A small housing holds a Hall-switch board beside a magnet-bearing wheel on a pipe probe's leg. Two per probe, 80 a year.

Datum: the link's root pivot at mid-width; x across, y toward the wheel's pivot at y = 128, z square to both, on the side that faces the probe's axis.
- **Link cheek:** x 13.1 to 17.5, z ±7.5, with M2 threads in its edge at z = 7.5, at x 15.3, y 75 and 92. The link's two cheeks join at y = 42, in corners of 2.6 mm radius.
- **Wheel:** flat face at x = 5; the rim is 111 mm in diameter, with a 115 mm tyre within x ±2.5. Magnets at radius 23. Keep 1.5 mm from the face.
- **Board:** 26 x 11 x 0.8 mm, parts 1.3 mm high, centred at y 95, z 0.
- **Leads:** one or two of 5 mm, 6.5 mm apart, arriving along y from the root. A plate 7.8 x 24 x 2.5 mm clamps them with M2 screws 17 mm apart.
- Another link swings beyond y = 113.

Board and lead ends are potted. The probe works under water.

Between the wheel's running gap and the cheek there are only 6.6 mm: enough for the board, too little for clamped 5 mm leads. The block is therefore thin beside the wheel and has a thicker head behind the rim, at y 46 to 70 and z -27 to -3, on the side away from the probe's axis, where it can be 10.1 mm thick.

The board lies in a pocket 5.5 mm deep, open toward the cheek. That leaves a 1.1 mm wall on the wheel's side; aluminium lets the slowly changing magnetic field through. In the head a well 9 mm deep takes the lead ends, and a funnel leads the cores to the board. One pour fills both.

At the entry, two round-bottomed grooves and a flat seat let the plate squeeze the jackets by 0.5 mm and hold them straight for the pour. On a block with one lead the second groove would stay open, and its bottom lies 1.6 mm below the floor of the board's pocket: the resin would run out there and leave the board bare. An 8 mm length of solid 5 mm rubber cord therefore takes the missing lead's place. The plate squeezes it by the same 0.5 mm before the pour, and it stays in.

A 2 mm lip hooks over the cheek's edge at z = 7.5 and takes the two screws. Milling from 6061 suits the stepped pockets, whose corners have a 2.1 mm radius. The block is then anodised.

The part in CadQuery (millimetres):

```python
"""Sensor block. Hangs by its lip on the link's cheek, and holds the Hall switches beside the magnets."""

import cadquery as cq

LONG_LINK = 128
LINK_W = 35
LINK_DEEP = 15
KNEE_GAP = 26.2
RIM_W = 10
SENSOR_GAP = 1.5
SENSOR_TAIL, SENSOR_TO, SENSOR_LIP, SENSOR_BEVEL = 46, 111, 2, 4
SENSOR_SCREWS = (75, 92)
POCKET_W, POCKET_DEEP, POCKET_TO, POCKET_R = 12, 5.5, 109, 2.1
LEAD_D = 5
LEAD_PITCH = 6.5
HEAD_FACE, HEAD_TO, HEAD_W, HEAD_MID, HEAD_SLOPE, HEAD_R = 3, 70, 24, -15, 18, 6.5
WELL_W, WELL_DEEP, WELL_TO, FUNNEL = 16, 9, 68, (63, 76, 84)                # the cores cross from the well to the board through a funnel
GRIP_W = 8
GRIP_T = 2.5
GRIP_SCREWS = 17
GRIP_SQUEEZE = 0.5
SENSOR_FACE, CHEEK_MID = RIM_W / 2 + SENSOR_GAP, (KNEE_GAP + LINK_W) / 4
POCKET_FLOOR, WELL_FLOOR, RESIN_TOP, WELL_FROM = KNEE_GAP / 2 - POCKET_DEEP, KNEE_GAP / 2 - WELL_DEEP, KNEE_GAP / 2 - 0.1, SENSOR_TAIL + GRIP_W
GRIP_SEAT = RESIN_TOP - GRIP_T
LEAD_X, LEAD_ZS = GRIP_SEAT + GRIP_SQUEEZE - LEAD_D / 2, (HEAD_MID + LEAD_PITCH / 2, HEAD_MID - LEAD_PITCH / 2)
HEAD_LOW, HEAD_HIGH, WELL_LOW, WELL_HIGH = (HEAD_MID + side * width / 2 for width in (HEAD_W, WELL_W) for side in (-1, 1))
SENSOR_OUTLINE = [(SENSOR_TAIL, HEAD_LOW, 1), (HEAD_TO, HEAD_LOW), (HEAD_TO + HEAD_SLOPE, -LINK_DEEP / 2, HEAD_R), (SENSOR_TO, -LINK_DEEP / 2), (SENSOR_TO, LINK_DEEP / 2 + 0.4),
                  (SENSOR_TO - SENSOR_BEVEL, LINK_DEEP / 2 + SENSOR_LIP), (SENSOR_TAIL, LINK_DEEP / 2 + SENSOR_LIP)]
POCKET_OUTLINE = [(WELL_FROM, WELL_LOW, POCKET_R), (WELL_TO, WELL_LOW, POCKET_R), (FUNNEL[2], -POCKET_W / 2), (POCKET_TO, -POCKET_W / 2, POCKET_R), (POCKET_TO, POCKET_W / 2, POCKET_R),
                  (FUNNEL[1], POCKET_W / 2, POCKET_R), (FUNNEL[0], WELL_HIGH), (WELL_FROM, WELL_HIGH, POCKET_R)]
WELL_OUTLINE = [(y, z, POCKET_R) for y, z in ((WELL_FROM, WELL_LOW), (WELL_TO - 1, WELL_LOW), (WELL_TO - 1, WELL_HIGH), (WELL_FROM, WELL_HIGH))]
GRIP_OUTLINE = [(SENSOR_TAIL - 4, HEAD_LOW - 4), (WELL_FROM, HEAD_LOW - 4), (WELL_FROM, WELL_LOW), (WELL_FROM + 6, WELL_LOW, POCKET_R), (WELL_FROM + 6, WELL_HIGH, POCKET_R), (WELL_FROM, WELL_HIGH),
                (WELL_FROM, HEAD_HIGH + 3, POCKET_R), (SENSOR_TAIL - 4, HEAD_HIGH + 3)]
GRIP_HOLES = [(SENSOR_TAIL + GRIP_W / 2, HEAD_MID + side * GRIP_SCREWS / 2) for side in (-1, 1)]


def side_block(corners, x, depth):
    points = [corner[:2] for corner in corners]
    outline = cq.Sketch().polygon(points + points[:1])
    for y, z, *radius in corners:
        if radius:
            outline = outline.reset().vertices(cq.selectors.NearestToPointSelector((y, z, 0))).fillet(radius[0])
    return cq.Workplane("YZ", origin=(x, 0, 0)).placeSketch(outline.reset()).extrude(depth)


part = side_block(SENSOR_OUTLINE, HEAD_FACE, LINK_W / 2 - HEAD_FACE)
part = part.cut(                                             # room for the cheek
    cq.Workplane(origin=(KNEE_GAP / 2, 0, LINK_DEEP / 2 - LONG_LINK)).box(LINK_W, LONG_LINK, LONG_LINK, centered=False)
)
for y, z in ((HEAD_TO, HEAD_LOW), (0, HEAD_HIGH)):           # and for the wheel, all round the head
    part = part.cut(cq.Workplane(origin=(SENSOR_FACE - LINK_W, y, z)).box(LINK_W, LONG_LINK, LONG_LINK, centered=False))
for corners, floor in ((POCKET_OUTLINE, POCKET_FLOOR), (WELL_OUTLINE, WELL_FLOOR), (GRIP_OUTLINE, GRIP_SEAT)):
    part = part.cut(side_block(corners, floor, WELL_DEEP))
part = part.cut(                                             # a round-bottomed groove for each lead; with one lead, rubber cord plugs the other
    cq.Workplane("XZ", origin=(0, SENSOR_TAIL, 0))
    .pushPoints([(GRIP_SEAT, z) for z in LEAD_ZS])
    .slot2D(2 * (GRIP_SEAT - LEAD_X) + LEAD_D, LEAD_D)
    .extrude(-GRIP_W - 1)
)
part = (
    part.copyWorkplane(cq.Workplane("YZ", origin=(GRIP_SEAT, 0, 0)))
    .pushPoints(GRIP_HOLES)
    .hole(2, GRIP_SEAT - HEAD_FACE)
)
part = (
    part.copyWorkplane(cq.Workplane("XY", origin=(0, 0, LINK_DEEP / 2 + SENSOR_LIP)))
    .pushPoints([(CHEEK_MID, y) for y in SENSOR_SCREWS])
    .hole(2.2)
)

result = part
```
